Please design the support for a treadmill's belt motor. It joins the two steel side plates of the belt frame, whose inner faces are 672 apart.

Datum: the motor's axis, on the machine's middle line; x to the rear, y along the axis to the right, z up. The side plates' lower edges run from x = -91 to 89 at z = -90. The motor's bracket stands on your top face at z = -82. It has four slots, 8.4 wide, at x = ±62 and y = 174 and 234, and slides along x for belt tension. Cable clips on the base leave 13 mm free below that face.

The motor turns against the bracket with 60 N m at its peak. The toothed belt lifts its pulley with 460 N at y = 314; another bolt takes the horizontal pull. Two earth leads with M5 terminals end here, left of the middle. The unit rides on a platform that is thrown sideways, so spare mass is unwelcome. Sixty a year.

With 13 mm of height there is room for a plate and no more, so this is one: S235, 8 thick, 170 x 672, laser-cut and welded between the side plates, which it also ties together. The thickness gives an M8 thread one diameter, and four tapped holes meet the bracket's slots.

Three windows of 90 x 180 take out 3 kg. They leave a 40 wide strip along each long edge, under the screws. The motor's torque pulls one strip up with 60 N m / 0.124 m = 484 N. With the belt's lift, that bends it with about 62 N m at the outer screw. Less the hole, the strip bears 180 MPa if its ends are taken as hinged; the welds make it less.

Two M5 threads near the rear edge, at y = -150 and -180, give each earth lead a screw of its own.

CAD program (build123d, mm):

```python
"""Motor shelf, from the middle of its front edge, with its underside at z = 0. The motor's axis lies at x = 86, z = 90."""

import math
from functools import cache
from build123d import *

LEFT, RIGHT = SIDES = (-1, 1)
BELT_TOP = 280
BELT_T = 2
ROLLER_D = 100
FRONT_ROLLER_X = 535
ROLLER_Z = BELT_TOP - BELT_T - ROLLER_D / 2
FRAME_Y = 336
SHELF_FROM = 305
SHELF_TO = 475
SHELF_T = 8
TOOTH_PITCH = 8
MOTOR_TEETH = 30
ROLLER_TEETH = 45
DRIVE_BELT_TEETH = 75
MOTOR_R, PULLEY_R = (teeth * TOOTH_PITCH / (2 * math.pi) for teeth in (MOTOR_TEETH, ROLLER_TEETH))
CENTRES = 150
for _ in range(5):  # the centre distance at which the toothed belt is tight
    WRAP = math.asin((PULLEY_R - MOTOR_R) / CENTRES)
    CENTRES = (DRIVE_BELT_TEETH * TOOTH_PITCH - MOTOR_R * (math.pi - 2 * WRAP) - PULLEY_R * (math.pi + 2 * WRAP)) / (2 * math.cos(WRAP))
MOTOR_Y = 274
MOTOR_Z = 190
MOTOR_SLOTS = (124, 60)
MOTOR_SLOT_Y = 70
MOTOR_X = FRONT_ROLLER_X - math.sqrt(CENTRES**2 - (ROLLER_Z - MOTOR_Z) ** 2)


def grid(across, high):
    return [(i * across / 2, j * high / 2) for i in SIDES for j in SIDES]


MOTOR_BOLTS = [(MOTOR_X + x, MOTOR_Y - MOTOR_SLOT_Y + y) for x, y in grid(*MOTOR_SLOTS)]
SHELF_EARTHS = [(SHELF_TO - 20, -150), (SHELF_TO - 20, -180)]
SHELF_WINDOWS, SHELF_WINDOW = (-210, 0, 210), (90, 180)


@cache
def make_motor_shelf():
    with BuildPart() as shelf:
        with BuildSketch():
            Rectangle(SHELF_TO - SHELF_FROM, 2 * FRAME_Y, align=(Align.MIN, Align.CENTER))
            with Locations(*[(x - SHELF_FROM, y) for x, y in MOTOR_BOLTS]):
                Circle(8 / 2, mode=Mode.SUBTRACT)
            with Locations(*[(x - SHELF_FROM, y) for x, y in SHELF_EARTHS]):
                Circle(5 / 2, mode=Mode.SUBTRACT)
            with Locations(*[((SHELF_TO - SHELF_FROM) / 2, y) for y in SHELF_WINDOWS]):
                RectangleRounded(*SHELF_WINDOW, 15, mode=Mode.SUBTRACT)
        extrude(amount=SHELF_T)
    return shelf.part


result = make_motor_shelf()
```
